- Job: keep a motor coil's wires off the bare steel of a stator slot.
- Slot, from the motor axis: yoke walls are flats 37 mm out, meeting in a corner at 38.3 mm. A 6 mm wide pole stands on each side, the two 30° apart. The backs of the pole shoes are at 26.5 mm.
- Length: the stack is 94 mm long. End insulators reach 3 mm into the slot from both ends.
- Coil: 1 mm enamelled wire, lying 27.5 to 36 mm out and about 1 mm off the pole's side.
- Voltage to the steel: 50 V at most.
- The slot is soaked in varnish after winding.
- 60,000 a year.

At 50 V the film's job is mostly to resist chafing, so 0.25 mm PET is ample and leaves the slot to copper. A strip is cut by laser and folded hot, so that it keeps its shape until the varnish holds it.

It follows the slot: a leg along each pole, then both yoke flats with a shallow fold in the corner. The folds are 0.5 mm inside. Each leg is 9 mm long and ends 28 mm from the axis, level with the middle of the innermost wire. That wire relies on its 1 mm of distance beyond there.

Between the insulators there are 94 − 6 = 88 mm. The liner is 87.6 mm long, so it cannot hold them off the stack.

The model, in build123d:

```python
"""Slot liner."""

import math
from build123d import *

STACK_LENGTH = 94
POLES = 12
POLE_W = 6
YOKE = 37
SLEEVE = 3
LINER_T, LINER_R, LINER_LEG = 0.25, 0.5, 9
LINER_LENGTH = STACK_LENGTH - 2 * SLEEVE - 0.4
SLOT_CORNER = YOKE / math.cos(math.pi / POLES)


def liner_points():
    """The outside of a slot liner, in the slot that lies on the x axis."""
    half = 180 / POLES
    side = [Vector(YOKE - LINER_LEG, -POLE_W / 2).rotate(Axis.Z, half), Vector(YOKE, -POLE_W / 2).rotate(Axis.Z, half)]
    return [*((p.X, p.Y) for p in side), (SLOT_CORNER, 0), *((p.X, -p.Y) for p in side[::-1])]


with BuildPart() as part:
    with BuildSketch():
        with BuildLine():
            FilletPolyline(*liner_points(), radius=LINER_R + LINER_T)
            offset(amount=LINER_T, side=Side.RIGHT)
        make_face()
    extrude(amount=LINER_LENGTH)

result = part.part
```
